The rear end of a two-stage vacuum pump has to be closed, and the low stage's rotor needs its outer bearing held there. All sizes are in mm, from the bore's axis and the end face of the iron casing.
- The bore is 166. The 125.9 rotor lies 20 above its axis and must clear the bore's top by 0.05, set at assembly without shims.
- The rotor's end runs 0.07 from this part; its neck is 30.8 thick.
- The bearing, 25 x 47 x 12, stands 10 to 22 out. Its outer ring must slide.
- A cap 80 across seats 28 out, with a 47 spigot reaching in to 24. The space behind it is under vacuum.
- Oil for the bearing comes from a 3.5 hole in the casing's face, 100 above the axis.
- The casing takes six M8 bolts on a 212 circle about the bore's axis, two of them level with it. The cap has four M6 screws on a 66 circle about the rotor's axis, at 45° to the upright.
- Loads: 1 bar from outside, and part of the rotor's gas load, 0.1 x 125.9 x 52 = 650 N.
- Room: 122 below the axis, 133 above.
- 1,000 a year, in oil at up to 75 °C.

One part has to seal the stage, place the rotor and oil its bearing. I cast it in grey iron, in sand: the ribbed shape comes in one pour, a pattern pays at 1,000 a year, and the iron grows with the casing.

1. **Stiff plate.** The web is 8 mm thick in a 20 mm rim. Five ribs fall from 25 mm high at the hub to 16 mm at the rim. The inner face is ground, as the rotor runs 0.07 mm from it.
2. **No shaft seal.** The shaft ends inside, so O-rings round the bore, round the oil hole and under the cap close the vacuum.
3. **Oil way.** A plugged 7 mm drilling runs straight down to a 54 mm groove at the floor of the bearing's seat. The outer ring stands 1 mm off that floor, so oil passes behind it to the balls.
4. **Height setting.** Six M8 bolts have 9 mm holes, which leave 0.5 mm each way for setting. Two dowels, in holes reamed through cover and casing only after that, keep the result.

The model, in FreeCAD:

```python
"""Low cover. The origin lies on the bore's axis, in the casing's end face; z (UP in this program) runs outward, and y points up in the pump."""

import FreeCAD as App
import Part
from FreeCAD import Vector
from math import acos, cos, degrees, hypot, pi, radians, sin, sqrt, tan

OFFSET = 20
DRAFT, CAST_STOCK, SPOT_FACE = 1.5, 3, 2
RIM_R = 103
EAR_R = 13.5
COVER_PCD = 212
COVER_BOLTS = 6
DOWEL_ANGLE = 16
DOWEL_D = 8
BROW_R = COVER_PCD / 2 + EAR_R
OILWAY_D = 4
OILWAY_Z = 100
LOW_BEARING = (25, 32, 47, 12, 6.35)
BEARING_FLOAT = 1
LOW_WALL = 10
LOW_SHOULDER_D = 31
COVER_T, COVER_WEB, COVER_POCKET_R, RIB_T, RIB_END_H, BOLT_SEAT_D, BOLT_SEAT_H = 20, 8, 84, 9, 16, 20, 21
RIB_ANGLES = (30, 150, 210, 270, 330)
LOW_HUB_D, LOW_HUB_H, LOW_RIB_H, OIL_BOSS_W, OIL_BOSS_H, OIL_BOSS_AT = 82, 28, 25, 25, 25, 13
OIL_PLUG_D = 8
OIL_PLUG_PITCH = 1
OIL_PLUG_THREAD_L = 11
OIL_BOSS_BORE, OIL_GROOVE_D, OIL_GROOVE_W = OIL_PLUG_D - OIL_PLUG_PITCH, 54, 2.5
LOW_OILWAY = ((0,), 0, 73)
CAP_PCD = 66
CAP_THREAD_L = 11
COVER_RING = (178, 3)
OIL_RING = (5, 2)
CAP_RING = (51, 2.5)
PITCH = {4: 0.7, 6: 1, 8: 1.25}
CLEAR = {4: 4.5, 6: 6.6, 8: 9, 10: 11}
UP = Vector(0, 0, 1)
DOWN = Vector(0, 0, -1)
RIGHT = Vector(1, 0, 0)


def polar(r, angle, centre=Vector(0, 0, 0)):
    return centre + Vector(r * cos(radians(angle)), r * sin(radians(angle)), 0)


def circle_of(d, count, start=0, centre=Vector(0, 0, 0)):
    return [polar(d / 2, start + 360 * k / count, centre) for k in range(count)]


def outline(points, at, across, up):
    """A closed wire through corners (u, v) or (u, v, radius), with u along across and v along up."""
    corners = [at + across * p[0] + up * p[1] for p in points]
    bends = []
    for k, (p, corner) in enumerate(zip(points, corners)):
        if len(p) == 2:
            bends.append((corner,))
            continue
        radius = p[2]
        before = (corners[k - 1] - corner).normalize()
        after = (corners[(k + 1) % len(corners)] - corner).normalize()
        half = before.getAngle(after) / 2
        reach = radius / tan(half)
        middle = corner + (before + after).normalize() * (radius / sin(half) - radius)
        bends.append((corner + before * reach, middle, corner + after * reach))
    edges = []
    for k, bend in enumerate(bends):
        if len(bend) == 3:
            edges.append(Part.Arc(*bend).toShape())
        edges.append(Part.makeLine(bend[-1], bends[(k + 1) % len(bends)][0]))
    return Part.Wire(edges)


def turned(points, at=Vector(0, 0, 0), way=UP, across=RIGHT):
    """Revolves corners (r, z) about way through at."""
    return Part.Face(outline(points, at, across, way)).revolve(at, way, 360)


def drill(at, way, d, depth, point=False):
    return turned([(0, 0), (d / 2, 0), (d / 2, depth), (0, depth + 0.3 * d * point)], at, way)


def tap(at, way, d, depth, pitch=None):
    """A blind thread; its core hole runs three pitches further."""
    pitch = pitch or PITCH[d]
    core, end = (d - pitch) / 2, depth + 3 * pitch
    return turned([(0, 0), (d / 2, 0), (d / 2, depth), (core, depth), (core, end), (0, end + 0.6 * core)], at, way)


def blend(part, shapes, radius, where):
    """Adds shapes to a casting, with a fillet where they meet it."""
    joined = part.multiFuse(shapes).removeSplitter()
    old = Part.makeCompound(part.Edges + [e for s in shapes for e in s.Edges])
    seams = []
    for e in joined.Edges:
        middle = e.valueAt((e.FirstParameter + e.LastParameter) / 2)
        if where(middle) and Part.Vertex(middle).distToShape(old)[0] > 0.001:
            seams.append(e)
    return joined.makeFillet(radius, seams)


def groove_sizes(ring):
    """Inner radius, outer radius and depth of a face groove that squeezes its O-ring by a quarter."""
    middle, half = (ring[0] + ring[1]) / 2, ring[1] * 2 / 3 + 0.075
    return middle - half, middle + half, 0.75 * ring[1]


def ring_groove(ring, at=Vector(0, 0, 0), way=UP):
    inner, outer, depth = groove_sizes(ring)
    return turned([(inner, 0), (outer, 0), (outer, depth), (inner, depth)], at, way)


COVER_HOLES = circle_of(COVER_PCD, COVER_BOLTS)
DOWELS = circle_of(COVER_PCD, 2, -DOWEL_ANGLE)
CAP_HOLES = circle_of(CAP_PCD, 4, 45)


def cover_outline(grow=0):
    """The rim, seen from outside: a brow over the upper bolts, an ear for each lower one, and at each side a lug for a bolt and a dowel."""
    rim, ear, brow, hollow = RIM_R + grow, EAR_R + grow, BROW_R + grow, 12 - grow
    pitch_r, far = COVER_PCD / 2, rim + hollow
    # Angle from a lug's end to the centre of the hollow beside it
    spread = degrees(acos((far**2 + pitch_r**2 - (ear + hollow) ** 2) / (2 * far * pitch_r)))
    lugs = [(-DOWEL_ANGLE, 0), (60, 120), (180 - DOWEL_ANGLE, 180), (240, 240), (300, 300)]

    def lug_end(angle, turn):
        """Points on the rim, in the hollow, where the hollow meets the lug, and on the lug's round end."""
        seat, centre = polar(pitch_r, angle), polar(far, angle + turn)
        foot = polar(rim, angle + turn)
        to_seat = (seat - centre).normalize()
        to_foot = (foot - centre).normalize()
        touch = centre + to_seat * hollow
        return (foot, centre + (to_seat + to_foot).normalize() * hollow, touch,
                seat + (polar(1, angle) - to_seat).normalize() * ear)

    arcs = []
    for k, (start, end) in enumerate(lugs):
        foot_1, hollow_1, touch_1, round_1 = lug_end(start, -spread)
        foot_2, hollow_2, touch_2, round_2 = lug_end(end, spread)
        arcs.append((foot_1, hollow_1, touch_1))
        if start == end:
            arcs.append((touch_1, polar(brow, start), touch_2))
        else:
            arcs.append((touch_1, round_1, polar(brow, start)))
            arcs.append((polar(brow, start), polar(brow, (start + end) / 2), polar(brow, end)))
            arcs.append((polar(brow, end), round_2, touch_2))
        arcs.append((touch_2, hollow_2, foot_2))
        following = lugs[k + 1][0] if k + 1 < len(lugs) else lugs[0][0] + 360
        arcs.append((foot_2, polar(rim, (end + following) / 2), polar(rim, following - spread)))
    return Part.Wire([Part.Arc(*arc).toShape() for arc in arcs])


def both_sides(half):
    return half + [(-p[0], *p[1:]) for p in reversed(half) if p[0]]


def rib(angle, width, crest, *ends):
    """A drafted rib at an angle about the hub, between two ends (radius, height)."""
    lean = tan(radians(2))
    across = UP.cross(polar(1, angle))
    return Part.makeLoft([outline(both_sides([(width / 2, 1), (width / 2 - (top - 1) * lean, top, crest)]),
                                  polar(r, angle, Vector(0, OFFSET, 0)), across, UP)
                          for r, top in ends], True, True)


def cover_casting(hub_d, hub_h, rib_h, oil_xs, oil_slope):
    """A dished plate with a rim, a hub on the rotors' axis, ribs, and a boss for the oil ways; with stock on the hub and the bolts' seats."""
    end, root, brow = hub_h + CAST_STOCK, hub_d / 2 - 4, BROW_R - OFFSET + 3
    seat, raw, boss_root = BOLT_SEAT_D / 2, BOLT_SEAT_H + SPOT_FACE, root - oil_xs[-1] / 2
    ribs = [rib(90, OIL_BOSS_W + 2 * oil_xs[-1], OIL_BOSS_W / 2 - 2.5,
                (boss_root, OIL_BOSS_H + (brow - boss_root) * tan(radians(oil_slope))), (brow, OIL_BOSS_H))]
    for angle in RIB_ANGLES:
        reach = sqrt((COVER_POCKET_R + 4) ** 2 - (OFFSET * cos(radians(angle))) ** 2) - OFFSET * sin(radians(angle))
        ribs.append(rib(angle, RIB_T + rib_h * tan(radians(2)), 3, (root, rib_h), (reach, RIB_END_H)))
    # The plate's seam lies under the oil boss
    plate = turned([(0, 0), (BROW_R + 10, 0), (BROW_R + 10, COVER_T), (COVER_POCKET_R, COVER_T, 2),
                    (COVER_POCKET_R - 1.5, COVER_WEB, 4), (0, COVER_WEB)], across=Vector(0, 1, 0))
    bolt_seat = turned([(0, COVER_T - 1), (seat + 0.8, COVER_T - 1), (seat + 0.8, COVER_T),
                        (seat - 0.3, COVER_T, 2), (seat - 2.5, raw), (0, raw)])
    cover = Part.makeCone(hub_d / 2 + (end - 1) * tan(radians(DRAFT)), hub_d / 2, end - 1, Vector(0, OFFSET, 1))
    cover = blend(cover, ribs, 3, lambda middle: middle.z > 1.1)
    cover = blend(cover, [plate], 2.5, lambda middle: middle.y < BROW_R)
    top = cover_outline(-end * tan(radians(DRAFT)))
    top.translate(Vector(0, 0, end))
    cover = cover.common(Part.makeLoft([cover_outline(), top], True, True))
    cover = cover.makeFillet(2, [e for e in cover.Edges
                                 if all(v.Z > 1 and hypot(v.X, v.Y) > RIM_R - 2 for v in e.Vertexes)])
    return cover.multiFuse([bolt_seat.translated(p) for p in COVER_HOLES]).removeSplitter()


def oil_mouth(x):
    return Vector(x, sqrt(BROW_R**2 - x**2), OIL_BOSS_AT)


def oil_way(slope):
    """The way that a cover's oil runs from the brow to the hub."""
    return Vector(0, -cos(radians(slope)), sin(radians(slope)))


def oil_crossing(slope):
    return OIL_BOSS_AT + (BROW_R - OILWAY_Z) * tan(radians(slope))


def plug_depth(slope):
    """From the oil way's mouth to its plug, which lies where the wall is whole all round."""
    return 1 + round(OIL_PLUG_D * tan(radians(slope)))


def cover_holes(oil_xs, oil_slope, oil_length):
    holes = [ring_groove(COVER_RING)]
    holes += [drill(p + UP * BOLT_SEAT_H, UP, BOLT_SEAT_D, SPOT_FACE) for p in COVER_HOLES]
    holes += [drill(p, UP, CLEAR[8], BOLT_SEAT_H) for p in COVER_HOLES]
    holes += [drill(p, UP, DOWEL_D, COVER_T) for p in DOWELS]
    # Oil comes from the casing through an O-ring, and meets a plugged drilling in the boss
    for x in oil_xs:
        way = oil_way(oil_slope)
        holes.append(drill(Vector(x, OILWAY_Z, 0), UP, OIL_RING[0] + 2 * OIL_RING[1], groove_sizes(OIL_RING)[2]))
        holes.append(drill(Vector(x, OILWAY_Z, 0), UP, OILWAY_D - 0.5, oil_crossing(oil_slope)))
        holes.append(drill(oil_mouth(x), way, OIL_BOSS_BORE, oil_length, point=True))
        holes.append(drill(oil_mouth(x) - way * 4, way, OIL_PLUG_D, 4 + plug_depth(oil_slope) + OIL_PLUG_THREAD_L))
    return holes


def low_cover_casting():
    return cover_casting(LOW_HUB_D, LOW_HUB_H, LOW_RIB_H, *LOW_OILWAY[:2])


cover = low_cover_casting()
cover = cover.cut(Part.makeBox(300, 300, 10, Vector(-150, -150, LOW_HUB_H)))
holes = cover_holes(*LOW_OILWAY)
# The oil way ends in a groove at the floor of the bearing's seat, which leads the oil behind the outer ring to the balls
bore, seat, groove, floor = LOW_SHOULDER_D / 2, LOW_BEARING[2] / 2, OIL_GROOVE_D / 2, LOW_WALL - BEARING_FLOAT
holes.append(turned([(0, 0), (bore, 0), (bore, floor), (groove, floor), (groove, floor + OIL_GROOVE_W), (seat, floor + OIL_GROOVE_W),
                     (seat, LOW_HUB_H - 0.5), (seat + 0.5, LOW_HUB_H), (0, LOW_HUB_H)], Vector(0, OFFSET, 0)))
holes.append(ring_groove(CAP_RING, Vector(0, OFFSET, LOW_HUB_H), DOWN))
holes += [tap(p + Vector(0, OFFSET, LOW_HUB_H), DOWN, 6, CAP_THREAD_L) for p in CAP_HOLES]
for hole in holes:
    cover = cover.cut(hole)

result = cover
Part.show(result)
```
